On each cutter a support tube, a mast and a motor lead meet in one place. They need a two-part cover, split on the tube's vertical mid-plane; this is the right half, seen from the front. The left half brings three 2.9 mm screws, which must grip in this one.

From the point where the tube's centre lines cross:
- tube 18 mm across, level in front, rising 19 degrees behind, bend radius 72 mm;
- mast tapering from 20.8 to 20 mm across within the cover, coming up from below and leaning 8 degrees forward, its centre line crossing the tube's 60.7 mm up the slope; its M5 screw enters from above, square to the tube, 58 mm up the slope;
- insulated terminal block 23 × 16 × 8 mm with an M4 stud on top, its base centred 24 mm behind and 24 mm below, held by the cover;
- cable fitting for a 10 mm hole, 28 mm behind and 4 mm below; on one of the robot's two cutters, a blanking plug instead;
- motor lead, leaving the tube through a 6 mm hole in its underside, 28 mm up the slope;
- the left half's screws, reaching 8 mm into this half: 22 mm behind and 29 mm above; 41 mm behind and 3 mm below; 8 mm behind and 31 mm below.

Sun, damp and spray; 40 a year.

At 40 a year a mould makes no sense, and the inside must follow a bent tube and a leaning mast. I print it in ASA, which stands sunlight, lying on its flat outer side with the parting face up, and with support under the sloping facets, the eye and the collar round the tube.

The two halves enclose the tube in an 18.3 mm bore that follows the bend, so the bend itself keeps the cover from turning or sliding. The mast stands in a 21.6 mm bore that is open to the rear, and an 11 mm bore leads a key to its screw. The key's bore runs to 25 mm from the tube's centre line, out through the cover's top. If it ended at 21 mm, a lip of the top would come within 1.6 mm of the screw's axis, and a 3 mm key needs 1.7 mm. The other side of this bore lies in the left half, whose designer I ask for the same 25 mm.

Half of the terminal block's pocket is formed here; closing the halves traps the block without fasteners. The room around it has 2.6 mm walls, and the cable hole opens into it. Three 2.3 mm pilot holes, 10 mm deep, take the tapping screws.

Outside, the body is 24 mm deep from the parting face, with flat facets and a grip that tapers to an eye. The three louvres are only 0.8 mm deep, so no spray gets in through them. That alone doesn't keep the terminal dry: the halves only butt together, and the tube slopes down into the cover with a 0.15 mm gap round it. So the parting face, and the tube on both sides of the room, get a bead of neutral-cure silicone when the halves are closed. The cable fitting and the blanking plug only snap into their holes, so each gets a bead under its collar, and the cable gets one where it enters. Whoever opens the cover later must cut the silicone and lay it anew.

CAD program (build123d, mm):

```python
"""Right housing. x runs to the rear and z up; the centre lines of the tube, here called the jib, cross at (36, 0, 92), and this half lies toward -y."""

from math import cos, radians, sin, tan
from build123d import *

TAIL_TOP = 8
POLE_D = 18
POLE_Z = 92
POLE_START = -62
JIB_X = 36
JIB_ANGLE = 19
JIB_L = 430
JIB_R = 72
MAST_X, MAST_LEAN, MAST_BOLT = 108, 8, 58  # the bolt: along the jib from its bend
MAST = [(14.5, -3), (14.5, 4), (11, 24, 120), (10, 106)]  # radius, height, cove
HOUSING_INLET = (64, 88)
INLET_D = 10
HOUSING = [(52, 34, 54, 10, 6), (58, 34, 65, 14, 8), (80, 46, 87, 24, 13), (101, 35, 97, 24, 15), (113, 37, 92.5, 24, 15)]  # z, front, rear, half width, and at the ends
HOUSING_CAP = [(114, 38, 91.5, 23.3, 14.7), (115, 37, 92, 24, 15), (131, 45, 82, 16, 9), (135, 56, 68, 9, 6)]  # from the root of its seam
HOUSING_HALF, HOUSING_WALL = 24, 2.6
HOUSING_ROOM = [(55, 74), (65, 74), (65, 78, 2), (71.5, 82, 3), (71.5, 102, 3), (55, 98, 3)]
HOUSING_EYE = [(44, 54), (47, 42, 2), (62, 42, 2), (70, 65), (67.5, 65), (60.3, 44.5), (49, 44.5), (46.5, 54)]
HOUSING_SCREWS = [(58, 121), (77, 89), (44, 61)]
LOUVRES, LOUVRE = [(70 + 3.5 * k, 107.5) for k in range(3)], (10, 1.8, 0.8)  # blind, against the spray
LEAD_POST_AT, LEAD_POST = (60, 68), (23, 16, 8)
EAST = (1, 0, 0)
NORTH = (0, 1, 0)
SOUTH = (0, -1, 0)


def outline(corners):
    """A closed outline through (x, y) or (x, y, size): a size above 0 rounds the corner, one below 0 chamfers it."""
    points, runs = [Vector(*c[:2]) for c in corners], []
    for k, corner in enumerate(corners):
        here, size = points[k], corner[2] if len(corner) > 2 else 0
        back, on = (points[k - 1] - here).normalized(), (points[(k + 1) % len(points)] - here).normalized()
        half = radians(back.get_angle(on)) / 2
        reach = size / tan(half) if size > 0 else -size
        crown = here + (back + on).normalized() * (size / sin(half) - size) if size > 0 else None
        runs.append((here + back * reach, crown, here + on * reach))
    edges = []
    for (start, crown, end), following in zip(runs, runs[1:] + runs[:1]):
        if (end - start).length > 1e-6:
            edges.append(Edge.make_line(start, end) if crown is None else Edge.make_three_point_arc(start, crown, end))
        if (following[0] - end).length > 1e-6:
            edges.append(Edge.make_line(end, following[0]))
    face = Face(Wire(edges))
    return face if face.normal_at().Z > 0 else -face


def half_section(corners):
    """The section of a turned piece, from (radius, z) corners."""
    return Plane.XZ * outline(corners)


def block(x, y, z, mode=Mode.ADD):
    """A box from its ranges."""
    add(Solid.make_box(x[1] - x[0], y[1] - y[0], z[1] - z[0], Plane((x[0], y[0], z[0]))), mode=mode)


def rod(start, along, d, length, mode=Mode.ADD):
    add(Solid.make_cylinder(d / 2, length, Plane(start, z_dir=along)), mode=mode)


JIB_WAY = Vector(cos(radians(JIB_ANGLE)), 0, sin(radians(JIB_ANGLE)))
JIB_UP = Vector(-JIB_WAY.Z, 0, JIB_WAY.X)


def on_jib(along, above=0):
    return Vector(JIB_X, 0, POLE_Z) + JIB_WAY * along + JIB_UP * above


def jib_rod(d, start=POLE_START, length=JIB_L):
    """A round bar along the jib's centre line."""
    with BuildLine() as path:
        FilletPolyline((start, 0, POLE_Z), on_jib(0), on_jib(length), radius=JIB_R)
    return Solid.sweep(Face(Wire.make_circle(d / 2, Plane((start, 0, POLE_Z), z_dir=EAST))), path.wire())


MAST_FOOT = Pos(MAST_X, 0, TAIL_TOP) * Rot(0, -MAST_LEAN, 0)


def shell_screws(spots, side, grip, pilot):
    """Counterbored holes in the left half, pilot holes for 2.9 mm tapping screws in the right."""
    for x, z in spots:
        if side > 0:
            rod((x, 0, z), NORTH, 3.3, grip, Mode.SUBTRACT)
            rod((x, grip, z), NORTH, 6.4, 30, Mode.SUBTRACT)
        else:
            rod((x, 0, z), SOUTH, 2.3, pilot, Mode.SUBTRACT)


def facets(rows, side, wall=0.0):
    """One half of a body with flat facets through eight-sided sections; with wall, of the room inside it."""
    sections = []
    for z, front, rear, half, land in rows:
        front, rear, half, land = front + 1.4 * wall, rear - 1.4 * wall, half - wall, land - 0.4 * wall
        corners = [(front, 0), (front, land), (front + half - land, half), (rear - half + land, half), (rear, land), (rear, 0)]
        sections.append([Vector(x, side * y, z) for x, y in corners])
    panels = [[low[k - 1], low[k], high[k], high[k - 1]] for low, high in zip(sections, sections[1:]) for k in range(6)]
    return Solid(Shell([Face(Wire.make_polygon(panel)) for panel in (sections[0], *panels, sections[-1])])).clean()


HOUSING_GRIP = 8
side = -1

half, (x, z), (long, wide, high) = HOUSING_HALF, LEAD_POST_AT, LEAD_POST
with BuildPart() as part:
    add(facets(HOUSING + HOUSING_CAP, side))
    neck = Plane((22, 0, POLE_Z), z_dir=EAST) * Solid.revolve(half_section([(0, 0), (11, 0, -0.5), (12.5, 28), (0, 28)]), 360, Axis.Z)
    add(neck.split(Plane((0, 0, 0), z_dir=(0, side, 0))))
    extrude(Plane.XZ * outline([(26, 90), (29, 77, 2), (40, 77, 3), (50, 67), (50, 90)]), 6, dir=(0, side, 0))  # chin
    extrude(Plane.XZ * outline(HOUSING_EYE), 2, dir=(0, side, 0))
    with BuildPart(mode=Mode.SUBTRACT):
        extrude(Plane.XZ * outline(HOUSING_ROOM), half, both=True)
        add(facets(HOUSING[1:], side, HOUSING_WALL), mode=Mode.INTERSECT)
    add(jib_rod(POLE_D + 0.3, 10, 80), mode=Mode.SUBTRACT)  # silicone seals the gap on both sides of the room
    add(MAST_FOOT * Solid.make_cylinder(MAST[-1][0] + 0.8, MAST[-1][1]), mode=Mode.SUBTRACT)
    rod(on_jib(MAST_BOLT), JIB_UP, 11, POLE_D / 2 + 16, Mode.SUBTRACT)  # the mast's screw; right out through the top, so that no lip stops the key
    block((x - long / 2 - 0.2, x + long / 2 + 0.2), (-wide / 2 - 0.1, wide / 2 + 0.1), (z - 0.1, z + high + 0.2), Mode.SUBTRACT)
    with BuildSketch(Plane.XZ.offset(-side * half)):
        with Locations(*LOUVRES):
            SlotOverall(*LOUVRE[:2], rotation=105)
    extrude(amount=LOUVRE[2], both=True, mode=Mode.SUBTRACT)
    shell_screws(HOUSING_SCREWS, side, HOUSING_GRIP, 10)
    rod((HOUSING_INLET[0], side * (half - 6), HOUSING_INLET[1]), (0, side, 0), INLET_D, 20, Mode.SUBTRACT)  # takes the cable's strain relief on one cutter, a blanking plug on the other

result = part.part
```
